This part joins each end of a roller brush to its drive shaft, and must let an operator drop a worn roller out downward with a hex key. The datum is the end of the roller's plastic core, which is 60 mm outside and 50 mm inside, with a 5 mm cross pin 13 mm in. The shaft ends in a 13 mm square, its corners cut off by the 16 mm round bar, that starts 2.5 mm outside the datum and is 10 mm long; a round shoulder follows. An end plate stands 13 mm out. The roller turns at 350 rpm in spray and grit, takes up to 1.4 N m at each end, and must float 1.5 mm each way as it warms. Robots for solar panels use 160 a year.

The roller must come off sideways, so a closed square hole won't do. The hub has an open slot instead, 13.1 mm wide and 10 mm deep, that slips over the shaft's square from below. One M4 screw across the slot, sunk in the flange, closes it; it is the only thing to undo.

The slot's floor lies 1 mm outside the datum and the flange ends at 11 mm, which leaves 1.5 mm to the square's tip and to the shoulder. At the far end of the float 7 mm of square still engages, and 1.4 N m presses its 9.3 mm flats on the slot with about 14 MPa at their edges. Acetal bears that, slides without grease and hardly swells in water.

A 49.9 mm plug reaches 24 mm into the core, and the pin carries the torque through its 5 mm walls. The inside is hollowed to 40 mm to save weight. The round form is turned; slot and screw seat are milled.

The model, in CadQuery:

```python
"""Brush hub. Z points out of the core, whose end lies at z = 0; the slot opens toward X."""

import cadquery as cq

LEAD = 0.5  # lead-in chamfer
PIN_FIT = 0.03
CORE_D = 60
CORE_BORE = 50
BRUSH_L = 574
TUFT_TIP = 15
HUB_L = 24
HUB_FLANGE = 11
HUB_HOLLOW = 40
HUB_WEB = 4
PIN_Y = BRUSH_L / 2 - TUFT_TIP + 2
PIN_D = 5
DOG = 13
DOG_PLAY = 0.1
DOG_DEPTH = 10
DOG_CORNER = 2
KEEPER_SEAT, KEEPER_BORE, KEEPER_SINK_D = 15, 4.1, 7.5  # one screw across the slot keeps it there


def turned(*points):
    """A body of revolution about Z from (diameter, z) corners."""
    profile = cq.Workplane("XZ").polyline([(d / 2, z) for d, z in points]).close()
    return profile.revolve(360, (0, 0, 0), (0, 1, 0))


HUB_PLAY = 0.1
KEEPER = cq.Workplane("XZ", origin=(DOG / 2 + DOG_PLAY + 2, -KEEPER_SEAT, HUB_FLANGE / 2))

plug, flange, half = CORE_BORE - HUB_PLAY, CORE_D - 2, (DOG + DOG_PLAY) / 2

body = turned(
    (0, -HUB_WEB),
    (HUB_HOLLOW, -HUB_WEB),
    (HUB_HOLLOW, -HUB_L),
    (plug - 2, -HUB_L),
    (plug, 1 - HUB_L),
    (plug, 0),
    (flange, 0),
    (flange, HUB_FLANGE - LEAD),
    (flange - 2 * LEAD, HUB_FLANGE),
    (0, HUB_FLANGE),
)

slot = (
    cq.Workplane("XY", origin=(-half, 0, HUB_FLANGE - DOG_DEPTH))
    .box(CORE_D, 2 * half, DOG_DEPTH, centered=(False, True, False))
    .edges("|Z")
    .fillet(DOG_CORNER)
)

pin = (
    cq.Workplane("XZ", origin=(0, 0, PIN_Y - BRUSH_L / 2))
    .circle((PIN_D - PIN_FIT) / 2)
    .extrude(CORE_D / 2, both=True)
)

keeper_sink = KEEPER.circle(KEEPER_SINK_D / 2).extrude(KEEPER_SEAT, combine=False)
keeper_bore = KEEPER.circle(KEEPER_BORE / 2).extrude(-KEEPER_SEAT, combine=False)
keeper_thread = KEEPER.circle(4 / 2).extrude(-CORE_D, combine=False)

result = body.cut(slot).cut(pin).cut(keeper_sink).cut(keeper_bore).cut(keeper_thread)
```
